A stereo depth camera looks out of a flat aluminium housing on an underwater vehicle that dives to 50 m, and this part closes the front. The housing's face is 156 × 57 mm with fully rounded ends, one of them cut flat by 0.9 mm. An O-ring of 2 mm cord lies in it along a racetrack 40.5 mm wide, whose end arcs are centred 99 mm apart. Round it are sixteen M3 threads: five along each side, 24.75 mm apart and 24.5 mm from the centre line, and three round each end on a 24.5 mm radius, at 0° and ±45°. The camera must see and project infrared through it over 90 mm of width. Thirty are needed a year.

At 50 m the sea presses with 0.5 MPa on the area inside the seal, 2.6 kN in all. Along the middle the window works as a long plate that spans the seal's 40.5 mm. At 6 mm thickness the stress is 0.75 × 0.5 × (40.5 / 6)² = 17 MPa, about a quarter of acrylic's short-term strength.

Clear acrylic passes visible light and near infrared, and cast sheet is flat enough to seal and see through as it comes. The router drills and cuts it in one setting, so the polished faces are never machined.

The outline is a plain racetrack of 156 × 57 mm, which overhangs the housing only at its flat, by 0.9 mm. Sixteen plain 3.4 mm holes give the M3 screws 0.4 mm of play. They leave 2.3 mm of acrylic to the edge, so the screws are only nipped up; at depth the water itself presses the window onto its seal.

The model, in FreeCAD:

```python
"""Stereo window."""

import FreeCAD as App
import Part
from FreeCAD import Vector
from math import cos, radians, sin

CLEAR = {2: 2.4, 2.5: 2.9, 3: 3.4, 4: 4.5, 5: 5.5}
STEREO = (156, 57)
STEREO_WINDOW = 6
STEREO_RUN = STEREO[0] - STEREO[1]
STEREO_SCREW_R = 24.5
STEREO_HOLES = ([(STEREO_RUN * k / 4, j * STEREO_SCREW_R) for j in (1, -1) for k in range(-2, 3)]
                + [(i * (STEREO_RUN / 2 + STEREO_SCREW_R * cos(radians(a))), STEREO_SCREW_R * sin(radians(a))) for i in (1, -1) for a in (-45, 0, 45)])

x, r = STEREO_RUN / 2, STEREO[1] / 2
outline = Part.Wire([
    Part.LineSegment(Vector(-x, -r, 0), Vector(x, -r, 0)).toShape(),
    Part.Arc(Vector(x, -r, 0), Vector(x + r, 0, 0), Vector(x, r, 0)).toShape(),
    Part.LineSegment(Vector(x, r, 0), Vector(-x, r, 0)).toShape(),
    Part.Arc(Vector(-x, r, 0), Vector(-x - r, 0, 0), Vector(-x, -r, 0)).toShape(),
])
window = Part.Face(outline).extrude(Vector(0, 0, STEREO_WINDOW))
holes = [Part.makeCylinder(CLEAR[3] / 2, STEREO_WINDOW + 2, Vector(hx, hy, -1)) for hx, hy in STEREO_HOLES]
window = window.cut(holes)

result = window
Part.show(result)
```
